A generator's frame rests on a through axle. At each side a saddle ties the axle to the frame rail above it.

Datum: the axle's centre, under the rail.

- Axle: 20 mm round steel bar, running across the set
- Rail: 28 mm steel tube, running along the set, underside 10 mm up, so that it touches the axle
- The other saddle is 620 mm away
- Wheel centre 67 mm outboard; it brings up to 1,800 N, upward, along the set or along the axle
- Nothing may hang more than 50 mm below the axle's centre
- Permanent joint, outdoors, 800 a year

The rail already bears on the axle, so the saddle needn't carry the weight. It must stop the axle from moving along the rail, sliding sideways or dropping away. That allows a flat plate: 5 mm S235, laser cut, welded and coated with the frame.

The slot is open at the top. A closed hole would leave metal between axle and rail and put the weight through the welds. It is 20.4 mm wide, 0.2 mm clear on each side.

The top edge is 70 mm long, which leaves a 24.8 mm land on each side of the slot for welding. A kerb blow of 1,800 N at the wheel becomes about 2,000 N here. Acting 10 mm below the rail on one land, it gives 20,000 / 512 mm³ = 39 MPa. Along the axle, 1,800 N on one saddle bends both lands across their thickness: 18,000 / 207 mm³ = 87 MPa. The plate narrows downward and ends 22 mm below the axle's centre.

CAD program (OpenSCAD, mm):

```openscad
// Axle saddle, drawn flat: Y is up and Z runs along the axle.
//
// The origin is the axle's centre at one face of the plate; the plate's
// mid-thickness, Z = 2.5, goes under the rail's centre line.

$fn = 96;

COPE_GAP = 0.2;
THICK = 5;
AXLE_D = 20;
SADDLE_L = 70;
SADDLE_H = 32;

top = AXLE_D / 2;
bottom = AXLE_D / 2 - SADDLE_H;
slot_w = AXLE_D + 2 * COPE_GAP;

module saddle() {
    polygon([
        [-SADDLE_L / 2, top],
        [-SADDLE_L / 2, 0],
        [-top, bottom],
        [top, bottom],
        [SADDLE_L / 2, 0],
        [SADDLE_L / 2, top],
    ]);
}

module slot() {
    hull()
        for (y = [0, AXLE_D])
            translate([0, y])
                circle(d = slot_w);
}

linear_extrude(THICK)
    difference() {
        saddle();
        slot();
    }
```
